Roof and front wall for a robot's caster bay; they keep spray off the electronics above. Datum: centre line, caster swivel axis, top of the side rails. Distances run forward, x to either side, plus to the left as one faces forward.

- Side rails: x 180 to 200. Panel frames limit the roof to x 196; rear posts stand there from -10 to 10, and panel brackets from 10 to 32.
- A rear rail lies on the roof at -10 to 10.
- Floor: 130 below, its edge at 191. Side plates: x 200, free between 110 and 20 below.
- Caster pivots, M6: ±43.2 at 134 and 166. Springs, M5: ±55 at 0. Rubber stops, M5 studs: ±28 at 0.
- On top: pillars, M5, ±140 at 22 and 134; battery, M5, ±167.8 at 48 and 108; power units, M4, ±27 at 157, ±60 and ±124 at 142, and 80, 144, -58, -174 at 172.

Shocks push up 850 N at 0 and pull down 160 N at the pivots. Ten yearly.

Roof and wall are one 4 mm sheet of 5052-H32, laser-cut and bent once through 90 degrees at a 5 mm inside radius. The corner nearest the spray therefore has no joint.

The 850 N acts right under the rear rail, so the sheet passes it on in compression and hardly bends. The roof runs 15 mm behind the swivel axis to lie under the rail's full width.

Tabs at the sides reach x = 195.5 and rest on the side rails, with two M5 screws each. They end 38 mm ahead of the swivel, 6 mm clear of the panel brackets. The wall stands on the floor's edge. Between the rails its ears widen to x = 199.5, which leaves a 0.5 mm gap to each side plate for sealant.

Stops, battery and power units screw into threads in the sheet itself. At 4 mm, an M5 thread has five turns, so they need no loose nuts.

CAD program (OpenSCAD, mm):

```openscad
// Caster bridge. Roof and front wall of the caster's bay, drawn at its place in the robot: the origin lies on the ground, 340 ahead of the swivel axis and 235 below the top of the side rails; y runs to the rear, and x to the left as one faces forward. Its edges and the rails' slots that pass them are stopped with silicone.

$fn = 96;
eps = 0.01;

SIDES = [1, -1];

// A point and its mirror image across x = 0.
function pair(x, y = 0) = [[x, y], [-x, y]];

// A whole outline from its half at +x.
function mirrored(half) = concat(half, [for (i = [len(half) - 1 : -1 : 0]) [-half[i][0], half[i][1], half[i][2]]]);

CLEAR_5 = 5.5;
CLEAR_6 = 6.6;
SQUEEZED = 2.8;
SEAL_GAP = 2;
FLANGE_T = 2;
PROFILE = 20;
BODY_W = 400;
REAR = 350;
CROSS_L = BODY_W - 2 * PROFILE;
POST_X = (BODY_W - PROFILE) / 2;
POST_REAR = REAR - PROFILE / 2;
FLOOR_Z = 100;
FLOOR_T = 5;
BASE_Z = FLOOR_Z + FLOOR_T;
SHELF_Z = 235;
SILL_Z = BASE_Z + PROFILE;
BAY_FRONT = 149;
PANEL_GAP = 0.5;
SWIVEL_Y = POST_REAR;
BRIDGE_T = 4;
BRIDGE_R = 5;
BRIDGE_END = REAR + 5;
BRIDGE_TAB = BODY_W / 2 - SEAL_GAP - FLANGE_T - PANEL_GAP;
BRIDGE_TAB_Y = [160, 302];
BRIDGE_WALL = BAY_FRONT - BRIDGE_T;
BRIDGE_TOP = SHELF_Z + BRIDGE_T;
BRIDGE_SCREWS = concat(pair(POST_X, 174), pair(POST_X, 262));
BRIDGE_END_SCREWS = pair(120, POST_REAR);
ARM_L = 150;
ARM_W = 72;
PIVOT_Y = SWIVEL_Y - ARM_L;
PIVOT_FLANGE = [24, 1];
PIVOT_SLEEVE = [8.4, 15.95, ARM_W + 2 * PIVOT_FLANGE[1] + 0.4];
PIVOT_LUG_T = 12;
PIVOT_LUG_SCREWS = pair(16);
PIVOT_LUG_X = (PIVOT_SLEEVE[2] + PIVOT_LUG_T) / 2;
SPRINGS = pair(55);
BUFFERS = pair(28);
BATTERY = [300, 90, 125];
BATTERY_Y = 262;
STRAP_X = BATTERY[0] / 2 + SQUEEZED;
STRAP_SCREWS = pair(30, 15);
// on the bridge
FUSE_AT = [112, 168];
CONTROL_FUSE_AT = [92, 198];
CHARGE_GUARD_AT = [-92, 198];
CONTACTOR_AT = [0, 183];
RELAY_AT = [-116, 168];
FUSE_SCREWS = pair(32);
CONTACTOR_SCREWS = pair(27);
RELAY_SCREWS = pair(58);
SHELF_PILLARS = concat(pair(140, 206), pair(140, 318));

// The unit vector from one point towards another.
function way(from, to) =
    let (d = [to[0] - from[0], to[1] - from[1]]) d / norm(d);

// The arc that rounds a square corner p between its neighbours.
function arc(before, p, after, steps = $fn / 4) =
    let (a = way(p, before), b = way(p, after), r = p[2], centre = [p[0], p[1]] + r * (a + b))
    [for (i = [0 : steps]) let (t = 90 * i / steps) centre - r * (b * cos(t) + a * sin(t))];

// A face through [x, y] or [x, y, corner radius] points.
module outline(points) {
    n = len(points);
    polygon([
        for (i = [0 : n - 1])
            let (p = points[i])
            each is_undef(p[2]) ? [[p[0], p[1]]] : arc(points[(i + n - 1) % n], p, points[(i + 1) % n])
    ]);
}

// Round holes from z0 to z1 at points.
module bores(points, diameter, z0, z1) {
    for (p = points)
        translate([p[0], p[1], z0 - eps])
            cylinder(d = diameter, h = z1 - z0 + 2 * eps);
}

PIVOT_LUG_HOLES = [for (s = SIDES, p = PIVOT_LUG_SCREWS) [s * PIVOT_LUG_X, PIVOT_Y + p[0]]];
SPRING_POST_HOLES = [for (p = SPRINGS) [p[0], SWIVEL_Y + p[1]]];
BUFFER_HOLES = [for (p = BUFFERS) [p[0], SWIVEL_Y + p[1]]];
STRAP_HOLES = [for (s = SIDES, p = STRAP_SCREWS) [s * (STRAP_X + p[1]), BATTERY_Y + p[0]]];
POWER_UNITS = [
    [FUSE_AT, FUSE_SCREWS],
    [CONTROL_FUSE_AT, FUSE_SCREWS],
    [CHARGE_GUARD_AT, FUSE_SCREWS],
    [CONTACTOR_AT, CONTACTOR_SCREWS],
    [RELAY_AT, RELAY_SCREWS]
];
POWER_HOLES = [for (unit = POWER_UNITS, p = unit[1]) unit[0] + p];
BRIDGE_HALF = CROSS_L / 2 - PANEL_GAP;
BRIDGE_EAR = BODY_W / 2 - PANEL_GAP;
BRIDGE_PLAN = [
    [BRIDGE_HALF, BRIDGE_TAB_Y[0]],
    [BRIDGE_TAB, BRIDGE_TAB_Y[0], 3],
    [BRIDGE_TAB, BRIDGE_TAB_Y[1], 3],
    [BRIDGE_HALF, BRIDGE_TAB_Y[1], 3],
    [BRIDGE_HALF, BRIDGE_END, 3]
];
BRIDGE_EARS = [
    [BRIDGE_HALF, BASE_Z],
    [BRIDGE_HALF, SILL_Z + 1],
    [BRIDGE_EAR, SILL_Z + 1],
    [BRIDGE_EAR, SHELF_Z - PROFILE - 1],
    [BRIDGE_HALF, SHELF_Z - PROFILE - 1]
];

flat_y = BRIDGE_WALL + BRIDGE_T + BRIDGE_R;
flat_z = SHELF_Z - BRIDGE_R;

// The bend between roof and wall.
module bend() {
    rotate([90, 0, 90])
        linear_extrude(2 * BRIDGE_HALF, center = true)
            outline([
                [flat_y + 1, BRIDGE_TOP],
                [BRIDGE_WALL, BRIDGE_TOP, BRIDGE_R + BRIDGE_T],
                [BRIDGE_WALL, flat_z - 1],
                [BRIDGE_WALL + BRIDGE_T, flat_z - 1],
                [BRIDGE_WALL + BRIDGE_T, SHELF_Z, BRIDGE_R],
                [flat_y + 1, SHELF_Z]
            ]);
}

module roof() {
    translate([0, 0, SHELF_Z])
        linear_extrude(BRIDGE_T)
            outline(mirrored(concat([[BRIDGE_HALF, flat_y]], BRIDGE_PLAN)));
}

module wall() {
    translate([0, BRIDGE_WALL + BRIDGE_T, 0])
        rotate([90, 0, 0])
            linear_extrude(BRIDGE_T)
                outline(mirrored(concat(BRIDGE_EARS, [[BRIDGE_HALF, flat_z]])));
}

module bridge() {
    difference() {
        union() {
            bend();
            roof();
            wall();
        }
        bores(concat(BRIDGE_END_SCREWS, SHELF_PILLARS, SPRING_POST_HOLES), CLEAR_5, SHELF_Z, BRIDGE_TOP);
        bores(PIVOT_LUG_HOLES, CLEAR_6, SHELF_Z, BRIDGE_TOP);
        bores(BRIDGE_SCREWS, CLEAR_5, SHELF_Z, BRIDGE_TOP);
        bores(concat(BUFFER_HOLES, STRAP_HOLES), 5, SHELF_Z, BRIDGE_TOP);
        bores(POWER_HOLES, 4, SHELF_Z, BRIDGE_TOP);
    }
}

bridge();
```
